The doorways of our 1:76 model bus need closed double doors: two black-framed leaves with glass, meeting in the middle. There are two doorways a bus, so 24,000 pieces a year.

Take the middle of the doorway's lower edge, on the body's outer face, as the datum. The opening is 17.5 mm wide and 26.2 mm high, with corners cut 0.3 mm, in a painted zinc wall. A clear polystyrene pane already fills it, with its face 0.9 mm below the outer surface. Behind the pane, the saloon floor's top lies 2.3 mm above the datum and should not show as a line in the glass.

Fingers grip the model here, so nothing may stand more than 0.4 mm proud. No paint or masking, please.

One flat frame carries both leaves, so they cannot be set out of line. It is black polystyrene, coloured through, and is glued onto the pane of the same plastic.

The frame is 0.9 mm thick, which brings it level with the body. It measures 17.2 x 25.9 mm, leaving 0.15 mm a side at the pane for paint and placing. Two openings of 6 x 22.5 mm leave 1.3 mm outer stiles and a 2.6 mm middle post. The glass begins 2.4 mm above the doorway's edge, so the bottom rail just covers the floor.

A strip 0.9 mm wide and 0.25 mm proud marks the seal between the leaves. It is the only raised feature.

The shape draws straight out of a two-plate tool. It has no hidden edge, so the gate goes on the lower one and is pared to 0.1 mm at most, inside the gap.

CAD program (OpenSCAD, mm):

```openscad
// Door. The frames of both leaves, centred on y = 0.
//
// x points out of the body and z up. The middle of the doorway's lower edge,
// on the body's outer face, is at (16.75, 0, 4.3).

$fn = 96;

HALF = 16.75;
BEAD = 0.25;
PANE_PLAY = 0.15;
PANE = 0.9;
HEAD = 30.5;
DOOR_SILL = 4.3;
DOOR_W = 17.5;
DOOR_PANE = 6;
DOOR_PANE_PITCH = 8.6;
KICK = 2.4;
SIDES = [1, -1];
eps = 0.01;

top = HEAD - 1.3;
bottom = DOOR_SILL + KICK;
middle = (DOOR_SILL + HEAD) / 2;

// the opening has 0.3 chamfers; the play is measured square to them
corner = 0.3 - (2 - sqrt(2)) * PANE_PLAY;

// draws in y and z, and extrudes along x from the given x
module along_x(x, length) {
    translate([x, 0, 0])
        rotate([90, 0, 90])
            linear_extrude(length)
                children();
}

module chamfered_rect(w, h, c) {
    hull() {
        square([w - 2 * c, h], center = true);
        square([w, h - 2 * c], center = true);
    }
}

module rounded_rect(w, h, r) {
    offset(r = r)
        square([w - 2 * r, h - 2 * r], center = true);
}

module frame() {
    translate([0, middle])
        chamfered_rect(DOOR_W - 2 * PANE_PLAY, HEAD - DOOR_SILL - 2 * PANE_PLAY, corner);
}

module panes() {
    for (s = SIDES)
        translate([s * DOOR_PANE_PITCH / 2, (top + bottom) / 2])
            rounded_rect(DOOR_PANE, top - bottom, 0.3);
}

// the seal between the leaves
module seal() {
    translate([0, middle])
        square([0.9, top - DOOR_SILL], center = true);
}

union() {
    along_x(HALF - PANE, PANE)
        difference() {
            frame();
            panes();
        }
    along_x(HALF - eps, BEAD + eps)
        seal();
}
```
